Design one half of the iron core for a 1,650 VA transformer. Two identical halves enter the coil from opposite ends and must close the magnetic path with as little gap as possible. The primary has 204 turns on 230 V at 50 Hz; keep flux density at or below 1.25 T.

Take the core's centre as datum, with z along the coil's axis. The coil's eye is 65 wide (x) and 70 deep (y), less a 2 mm wedge on each deep side. The coil is 94 high and reaches x ±63. Four M6 bolts in 8 mm sleeves run along y at x ±80, z ±64, and clamp the core between angles. There is 164 mm of height between the floor and the upper angles.

The whole supply may weigh 25 kg, so spare the iron. We need 200 halves a year and have no money for a die.

The flux limit asks for 230 / (4.44 x 50 x 204 x 1.25) = 4,060 mm² of iron. The eye allows 64 x 66 mm, or 4,224 mm². Coating and burrs take about 3% of that, which leaves room for 128 sheets, or 4,096 mm² of iron, and gives 1.24 T. Count them in: with fewer than 127 the flux density passes 1.25 T.

Sheets of M400-50A, 0.5 mm thick, keep eddy losses down. They are bought as stock EI 192 stampings, a standard size, so we pay for no die. Laser-cutting would mean some 25,600 pieces a year, with poorer edges. Before ordering, check that the supplier's corner holes are the 8.3 mm drawn here. E and I sheets alternate in packets of 3 mm, 22 across the stack. The E legs of one half fill the gaps between those of the other, so each joint is bridged by solid sheet in the next packet.

The outer legs and yoke are 32 mm, half the centre leg, because each carries half its flux. The windows are 32 x 96 mm. That leaves 1 mm beside the coil and 2 mm over its height. The closed core is 192 x 160 mm.

Two 8.3 mm holes in the yoke's corners take the sleeved bolts. A half weighs about 6.0 kg.

CAD program (CadQuery, mm):

```python
"""Core half. The E and I laminations that go into the coil from one end, in alternate packets; two halves interleave."""

import cadquery as cq

TONGUE = 64
STACK = 66
PACKETS = 22
LEG = TONGUE / 2
CORE_W, CORE_H, WINDOW_H = 6 * LEG, 5 * LEG, 3 * LEG
BOLT_X, BOLT_Z = (CORE_W - LEG) / 2, (CORE_H - LEG) / 2
BOLT_HOLE = 8.3

packet = STACK / PACKETS
windows = cq.Workplane("XZ").rarray(TONGUE + LEG, 1, 2, 1).rect(LEG, WINDOW_H).extrude(packet)
e_packet = (
    cq.Workplane("XZ")
    .center(0, -LEG / 2)
    .rect(CORE_W, CORE_H - LEG)
    .extrude(packet)
    .cut(windows)
)

core = cq.Workplane("XY").box(CORE_W, STACK, LEG).translate((0, 0, -BOLT_Z))
for i in range(0, PACKETS, 2):
    core = core.union(e_packet.translate((0, STACK / 2 - i * packet, 0)))

bolt_holes = (
    cq.Workplane("XZ")
    .pushPoints([(-BOLT_X, -BOLT_Z), (BOLT_X, -BOLT_Z)])
    .circle(BOLT_HOLE / 2)
    .extrude(STACK, both=True)
)

result = core.cut(bolt_holes)
```
